Four gripper air lines at up to 8 bar have to pass from fixed 4 mm hoses into a shaft that swings half a turn; its 24.9 mm land ends 30.5 mm behind the housing's rear face and has inlets 4.1, 9.7, 15.3 and 20.9 mm behind it. The part also holds the shaft's 47 mm bearing, whose outer ring lies 3 mm below that face, clears the 1.2 mm thick circlip that turns with the shaft right behind this bearing and sweeps 33 mm, lets sensor leads out on the axis, and carries a plate of plugs on two M4 screws, 24 mm apart, 22 mm from the axis and 24 mm behind the face. The robot's bracket uses 12 mm seats on the same face, in line with the axis and 35 and 50 mm either side of it, and must stay free. Four M4 threads in the face, 7.2 mm deep, are there for this part: 59.8 mm apart across the line of those seats and 27.9 mm along it; 200 a year.

Five O-rings at 5.6 mm pitch shut off four air grooves round the shaft. Spigot, bore and grooves are turned in one chucking, so the rings run true to the bearing seat. The seal grooves are 27.55 mm at the floor, which squeezes a 1.5 mm cord by 12%: enough to seal, and light enough to turn.

The spigot reaches 3 mm into the housing and holds the bearing's outer ring. A 75 mm foot would cover the robot's screws, so two flats 44 mm apart cut foot and hub back, 7 mm clear of the nearest seats. One flat also takes the plug plate.

Fittings 8 mm wide don't fit at 5.6 mm pitch. I stagger the M5 ports 4.5 mm either side of the middle, on a third flat, which puts neighbours 10.6 mm apart. The material is 6061, since the hardened shaft takes the rubbing. The leads leave by a chamfered 16 mm mouth.

CAD program (FreeCAD, mm):

```python
"""Distributor. z runs backward along the shaft's axis from the housing's front face; the rear face is at z = BODY_T, and the robot's seats lie along y."""

import math
import FreeCAD as App
import Part
from FreeCAD import Vector

BOTH = (1, -1)
EAST = Vector(1, 0, 0)
SOUTH = Vector(0, -1, 0)
DOWN = Vector(0, 0, -1)
COARSE = {3: 0.5, 4: 0.7, 5: 0.8, 6: 1.0, 8: 1.25}
EDGE = 0.3  # lead-in of small seats
LEAD = 0.5  # lead-in of bearing seats, spigots and shaft ends


def holes(at, way, d, depth):
    """Like holes: their mouths, the way into the piece, and their sizes."""
    return [Part.makeCylinder(d / 2, depth, p, way) for p in at]


def tapped(at, way, thread, tap, depth):
    """Tapped holes: the drilled core and the thread."""
    return holes(at, way, round(thread - COARSE[thread], 1), depth) + holes(at, way, thread, tap)


def polar(radius, angle):
    return radius * math.cos(math.radians(angle)), radius * math.sin(math.radians(angle))


def corners(x, y):
    return [(x, y), (-x, y), (-x, -y), (x, -y)]


def at_z(points, z):
    return [Vector(x, y, z) for x, y in points]


BODY_T = 54
COLLAR_H = 4
BORE_Y = 23.5
BEARING_D = 47
BEARING_W = 12
FRONT_SHOULDER = BEARING_W - COLLAR_H
REAR_SHOULDER = 2 * BORE_Y - FRONT_SHOULDER
REAR_BEARING_END = REAR_SHOULDER + BEARING_W
HUB_D, HUB_END, HUB_FLAT = 56, 100, 22
FOOT_D, FOOT_T = 75, 6
FOOT_SCREWS = corners(*polar(33, 25))
PINION_REAR = 84.5
FIRST_SEAL, SEAL_PITCH = 55.3, 5.6  # rotary air feed-through
ROTARY_SEALS = [FIRST_SEAL + k * SEAL_PITCH for k in range(5)]
AIR_RINGS = [y + SEAL_PITCH / 2 for y in ROTARY_SEALS[:-1]]
SPIGOT_R = BEARING_D / 2 - 0.02
HUB_PROFILE = [(SPIGOT_R - LEAD, REAR_BEARING_END), (SPIGOT_R, REAR_BEARING_END + LEAD), (SPIGOT_R, BODY_T), (FOOT_D / 2, BODY_T),
               (FOOT_D / 2, BODY_T + FOOT_T), (HUB_D / 2, BODY_T + FOOT_T), (HUB_D / 2, HUB_END - LEAD), (HUB_D / 2 - LEAD, HUB_END)]
HUB_BORE_D, HUB_MOUTH_D = 25.1, 16
HUB_BORE = [(21, REAR_BEARING_END), (21, REAR_BEARING_END + 1.8), (HUB_BORE_D / 2 + EDGE, REAR_BEARING_END + 1.8), (HUB_BORE_D / 2, REAR_BEARING_END + 1.8 + EDGE),
            (HUB_BORE_D / 2, PINION_REAR + 2), (HUB_MOUTH_D / 2, PINION_REAR + 2), (HUB_MOUTH_D / 2, HUB_END - 1), (HUB_MOUTH_D / 2 + 1, HUB_END)]
HUB_GROOVES = [(y - 1, 2, 27.55) for y in ROTARY_SEALS] + [(y - 1, 2, 29) for y in AIR_RINGS]
FOOT_HOLES = holes(at_z(FOOT_SCREWS, BODY_T + FOOT_T), DOWN, 4.5, FOOT_T)
PORT_FLAT, PORT_FLAT_W, PORT_STAGGER = 26, 19, 4.5
PORTS_AT = [Vector(-PORT_FLAT, -PORT_STAGGER * (-1) ** k, z) for k, z in enumerate(AIR_RINGS)]
HUB_PORTS = tapped(PORTS_AT, EAST, 5, 6.5, 9)
HUB_FEEDS = holes(PORTS_AT, EAST, 2.5, 13.5)
PLATE_Y = 78
PLATE_TAPS = tapped([Vector(s * 12, HUB_FLAT, PLATE_Y) for s in BOTH], SOUTH, 4, 7.7, 9)


def turned(profile, bore):
    """A turned piece, from its outside and its bore as (radius, z) in the same sense."""
    points = [Vector(r, 0, z) for r, z in [*profile, *reversed(bore)]]
    face = Part.Face(Part.makePolygon(points + points[:1]))
    return face.revolve(Vector(0, 0, 0), Vector(0, 0, 1), 360)


def groove(start, width, floor_d):
    """A ring groove about z, open to the bore."""
    return Part.makeCylinder(floor_d / 2, width, Vector(0, 0, start))


def slot(x, z1, z2, width):
    """An upright slot across x, between the centres of its round ends."""
    r = width / 2
    a, b = Vector(x, -r, z1), Vector(x, r, z1)
    c, d = Vector(x, r, z2), Vector(x, -r, z2)
    edges = [
        Part.Arc(a, Vector(x, 0, z1 - r), b).toShape(),
        Part.LineSegment(b, c).toShape(),
        Part.Arc(c, Vector(x, 0, z2 + r), d).toShape(),
        Part.LineSegment(d, a).toShape(),
    ]
    return Part.Face(Part.Wire(edges))


part = turned(HUB_PROFILE, HUB_BORE)
for ring in HUB_GROOVES:
    part = part.cut(groove(*ring))
for s in BOTH:
    y = s * (HUB_FLAT + HUB_D / 4)
    part = part.cut(Part.makeBox(FOOT_D, HUB_D / 2, HUB_END, Vector(-FOOT_D / 2, y - HUB_D / 4, BODY_T)))
part = part.cut(slot(-PORT_FLAT, BODY_T, AIR_RINGS[-1], PORT_FLAT_W).extrude(Vector(-HUB_D / 2, 0, 0)))
for hole in FOOT_HOLES + HUB_PORTS + HUB_FEEDS + PLATE_TAPS:
    part = part.cut(hole)

result = part.removeSplitter()
Part.show(result)
```
